- Job: covers the left track of a panel-cleaning robot from above, and carries a radio receiver and a rear edge sensor.
- Coordinates: x from the robot's middle, negative to the left; y rearward; z up from the glass.
- Body wall: x = -178, from y = 178 to 735. M5 screw places (y, z): (200, 126.4), (238, 132.4), (350, 150.2), (500, 157.2), (600, 139.6). The first two screws enter from outside, the others from inside.
- Lid edge above: z = 191 at y = 450, falling 9 degrees forward and 10 rearward.
- Track: x = -210 to -270, tread top at z = 136, end radius 68 about y = 215 and 665, z = 68. It must slide out sideways with the deck in place.
- Side guard: two M5 screws at x = -298, y = 330 and 560, z = 153.
- Receiver: 36 x 70 mm, 83 g, centred at x = -279, y = 300; two M4 screws 50 mm apart. Its cable leaves below and enters the body through an M12 gland at y = 400, z = 167.
- Sensor bracket: two M4 screws at x = -230 and -250, z = 114, facing rearward.
- Rain and wash water; 200 a year.

Everything that the deck carries is light, so one piece of 2 mm 5052, laser-cut and folded, does the job.

Its top follows the lid's two slopes from a ridge at z = 190, so water runs off to front and rear. A 33 mm inner flange lies on the body wall and takes the five screws: plain holes for the two from outside, clinch nuts for the three from inside.

The outer skirt ends level at z = 144. That is 8 mm above the tread, so a track slides out beneath it, and it still leaves metal for the guard's two clinch nuts.

The front lip is 17 mm deep and the rear one 65 mm. They end 4.5 and 3.8 mm from the tread, too close for a finger. The deep rear lip also gives the sensor bracket its mounting face.

The receiver's cable drops through an 8 mm hole. Three studs hold its clips under the top, clear of the tread, and a 12.3 mm hole in the flange takes its gland.

The model, in build123d:

```python
"""Left deck."""

from math import radians, tan
from build123d import *

CLEAR = {3: 3.4, 4: 4.5, 5: 5.5, 6: 6.6, 8: 9}
CLINCH = {4: (5.4, 7.9, 0.9, 2), 5: (6.4, 8.7, 0.9, 2), 8: (10.5, 12.7, 1.4, 5.5)}  # self-clinching nuts: shank and body across, then high
SHEET = 2
CORNER = 0.6
SIDES = (-1, 1)
RIDGE_Y, FRONT_SLOPE, REAR_SLOPE = 450, 9, 10
TUB_X = 178
TUB_FRONT = 178
TUB_REAR = 735
LID_T = 1.5
LID_PLAY = 2  # between each of the lid's lips and the body
COVER_FRONT, COVER_REAR = TUB_FRONT - LID_PLAY - LID_T, TUB_REAR + LID_PLAY + LID_T
DECK_X, DECK_Z, DECK_FLANGE = 298, 190, 33
DECK_LIPS = (17, 65)  # they end 4.5 and 3.8 from the tread, too near for a finger
DECK_SKIRT_Z, DECK_SKIRT_END = 144, 10  # the outer skirt's level edge lies 8 above the tread, so the track slides out under it; its least depth
DECK_SCREW_Y, DECK_SCREW_DROP = (200, 238, 350, 500, 600), 24  # the first two screws enter from outside
EYE_AT = (281, 255)
RECEIVER_AT = (-279, 300)
RECEIVER_SCREW = 25
SHIELD_SCREWS = [(330, 153), (560, 153)]
RADIO_GLAND_Y = 400
RADIO_CLIPS = [(RECEIVER_AT[0], 352, 180), (-258, RADIO_GLAND_Y, 90), (-228, RADIO_GLAND_Y, 90)]  # x, y and turn of the clips that hold its cable to the deck, 30 to 38 above the tread
P_CLIP_REACH = 9
REAR_SENSOR_X = 240
REAR_BRACKET_Z = 114
BRACKET_SCREW = 10


def roof(y, ridge):
    """Height at y of a gable whose ridge stands at the given height."""
    return ridge - abs(y - RIDGE_Y) * tan(radians(FRONT_SLOPE if y < RIDGE_Y else REAR_SLOPE))


DECK_SCREWS = [(y, roof(y, DECK_Z) - DECK_SCREW_DROP) for y in DECK_SCREW_Y]
RADIO_GLAND = (RADIO_GLAND_Y, roof(RADIO_GLAND_Y, DECK_Z) - 15)
REAR_BRACKET_SCREWS = [(s * REAR_SENSOR_X + k * BRACKET_SCREW, REAR_BRACKET_Z) for s in SIDES for k in SIDES]
X, Y, Z = Vector(1, 0, 0), Vector(0, 1, 0), Vector(0, 0, 1)


def on_roof(x, y, ridge):
    """A place on the front slope of a gable, square to it."""
    return Pos(x, y, roof(y, ridge)) * Rot(FRONT_SLOPE, 0, 0)


def outline(corners):
    """A closed sketch through corners (x, y) or (x, y, radius)."""
    area = sum(a[0] * b[1] - b[0] * a[1] for a, b in zip(corners, [*corners[1:], corners[0]]))
    with BuildSketch() as sketch:
        Polygon(*[c[:2] for c in (corners if area > 0 else corners[::-1])], align=None)
        for x, y, radius in (c for c in corners if len(c) > 2):
            fillet(sketch.vertices().sort_by_distance((x, y, 0))[0], radius)
    return sketch.sketch


def holes(*rows):
    """A sketch of round holes; each row is (diameter, centres)."""
    with BuildSketch() as sketch:
        for d, centres in rows:
            with Locations(*centres):
                Circle(d / 2)
    return sketch.sketch


def strip(path, t, r=None):
    """Section of a bent sheet that lies t thick to the right of path, with an inside radius of r, or else of t."""
    points, r = [Vector(*p) for p in path], r or t
    ways = [(b - a).normalized() for a, b in zip(points, points[1:])]
    near, far = [], []
    for p, come, go in zip(points, [ways[0], *ways], [*ways, ways[-1]]):
        q = p + (come + go).cross(Z) * (t / (1 + come.dot(go)))
        turn = come.cross(go).Z
        radii = [(), ()] if abs(turn) < 1e-6 else [(r + t,), (r,)] if turn < 0 else [(r,), (r + t,)]
        near.append((p.X, p.Y, *radii[0]))
        far.append((q.X, q.Y, *radii[1]))
    return outline(near + far[::-1])


def fold(a, b, outside, onward, t):
    """A square bend of inside radius t on the edge a-b of a sheet's outer skin, turning away from outside."""
    a, b = Vector(a), Vector(b)
    section = Face(Wire.make_polygon([a, b, b - outside * t, a - outside * t]))
    return Solid.revolve(section, 90, Axis(a - outside * 2 * t, outside.cross(onward)))


def gable(x0, x1, ridge, t, lips, skirts):
    """A cover of two slopes, with a lip at each end and skirts along both sides. A skirt is its depth, or (least depth, height of its level edge)."""
    ends, r = (COVER_FRONT, COVER_REAR), 2 * t
    eaves = [(y, roof(y, ridge)) for y in ends]
    path = [(ends[0], eaves[0][1] - lips[0]), eaves[0], (RIDGE_Y, ridge), eaves[1], (ends[1], eaves[1][1] - lips[1])]
    with BuildPart() as cover:
        extrude(Plane.YZ.offset(x0 + r) * strip(path, t), x1 - x0 - 2 * r, dir=X)
        for (y, z), lip, way in zip(eaves, lips, (1, -1)):
            with Locations((x0 + t + CORNER, y + way * t / 2, z - lip)):
                Box(x1 - x0 - 2 * (t + CORNER), t, lip - 3 * t, align=(Align.MIN, Align.CENTER, Align.MIN))
            rise = Vector(0, RIDGE_Y - y, ridge - z).normalized()
            up, seam = X.cross(rise) * way, RIDGE_Y - way * 0.4
            high = Vector(0, RIDGE_Y, ridge) - rise * 1.5 * t
            for x, out, skirt in ((x0, -1, skirts[0]), (x1, 1, skirts[1])):
                level = isinstance(skirt, tuple)
                low = Vector(0, y, z) + rise * ((sum(skirt) - z) / rise.Z if level else 3 * t)
                add(fold(low + X * (x - out * r), high + X * (x - out * r), up, X * out, t))
                top, notch, peak = low - up * r, low - up * 3 * t, high - up * r
                if level:
                    edge = [(top.Y, skirt[1], t), (seam, skirt[1])]
                else:
                    edge = [(notch.Y, notch.Z), (y, notch.Z), (y, z - skirt, t), (seam, roof(seam, ridge) - skirt)]
                extrude(Plane.YZ.offset(x) * outline([(peak.Y, peak.Z), (top.Y, top.Z), *edge]), t, dir=X * -out)
    return cover.part


CLIPS = [on_roof(x, y, DECK_Z) * Rot(180, 0, 0) * Rot(0, 0, turn) * Pos(-P_CLIP_REACH, 0, SHEET) for x, y, turn in RADIO_CLIPS]
s = -1

x0, x1 = sorted((s * TUB_X, s * DECK_X))
with BuildPart() as part:
    add(gable(x0, x1, DECK_Z, SHEET, DECK_LIPS, (DECK_FLANGE, (DECK_SKIRT_END, DECK_SKIRT_Z))[::s]))
    flange = [(CLEAR[5], DECK_SCREWS[:2]), (CLINCH[5][0], DECK_SCREWS[2:])] + [(12.3, [RADIO_GLAND])] * (s < 0)
    extrude(Plane.YZ.offset(s * TUB_X) * holes(*flange), SHEET, dir=X * s, mode=Mode.SUBTRACT)
    extrude(Plane.YZ.offset(s * DECK_X) * holes((CLINCH[5][0], SHIELD_SCREWS)), SHEET, dir=X * -s, mode=Mode.SUBTRACT)
    extrude(Plane.XZ.offset(-COVER_REAR) * holes((CLINCH[4][0], REAR_BRACKET_SCREWS)), SHEET, dir=-Y, mode=Mode.SUBTRACT)
    top = holes((CLEAR[8], [(0, 0)])) if s > 0 else holes((8, [(0, 0)]), (CLEAR[4], [(0, k * RECEIVER_SCREW) for k in SIDES]))
    extrude(on_roof(*(EYE_AT if s > 0 else RECEIVER_AT), DECK_Z) * top, SHEET + 1, both=True, mode=Mode.SUBTRACT)
    for at in CLIPS * (s < 0):
        extrude(at * holes((4, [(0, 0)])), SHEET + 1, both=True, mode=Mode.SUBTRACT)

result = part.part
```
